- Holds two steel skins apart, 0.25 mm in front and 0.15 mm behind, to make a stiff whiteboard panel. Both are glued on over their whole area, with glue lines of 0.05 mm.
- The panel's edges sit in an aluminium frame: a channel 11.4 mm wide, with its webs 1468.6 and 968.6 mm apart. The channel may be 0.2 mm too narrow.
- The frame's length changes by 0.5 mm against the steel over 30 K.
- Datum for the corners: where two webs would meet. A connector fills the space up to x + y = 53 mm. A cover piece hides the panel's cut out to x + y = 75 mm on the diagonal.
- Load: 50 N from a hand, anywhere on the face.
- At most 1 kg. Damp rooms, 5 to 35 °C.
- One per board, 20,000 a year.

At most 1 kg over 1.4 m2 rules out wood board, and damp speaks against paper honeycomb with open edges. I take rigid extruded polystyrene foam, about 0.5 kg at 35 kg/m3.

Stiffness grows with the square of the distance between the skins, so I use the channel's width. A 10 mm core makes a 10.5 mm panel with its skins and glue. That leaves 0.9 mm, enough for a core 0.5 mm too thick in a narrow channel.

The outline is 1467 x 967 mm, which gives 1.6 mm of room between the webs, more than the frame's movement. The corners are cut off by 56 mm. Even with the panel pushed fully into one corner, the cut lies at x + y = 56 mm and clears the connector.

It is a flat board with straight edges and outside corners only, so a router cuts it in one pass round.

CAD program (OpenSCAD, mm):

```openscad
// Core.
//
// The origin is the middle of the back face, with z toward the writing side. With the panel centred in the frame,
// the webs would meet at x = +-734.3, y = +-484.3.

$fn = 96;

width = 1500;
height = 1000;
core_t = 10;
panel_w = width - 33;  // 1.6 of play between the rails' webs
panel_h = height - 33;
panel_cut = 56;  // corners cut off to clear the connectors

module panel(thickness, inset = 0) {
    x = panel_w / 2 - inset;
    y = panel_h / 2 - inset;
    linear_extrude(thickness)
        polygon([
            [x, y - panel_cut], [x - panel_cut, y],
            [-x + panel_cut, y], [-x, y - panel_cut],
            [-x, -y + panel_cut], [-x + panel_cut, -y],
            [x - panel_cut, -y], [x, -y + panel_cut]
        ]);
}

panel(core_t);
```
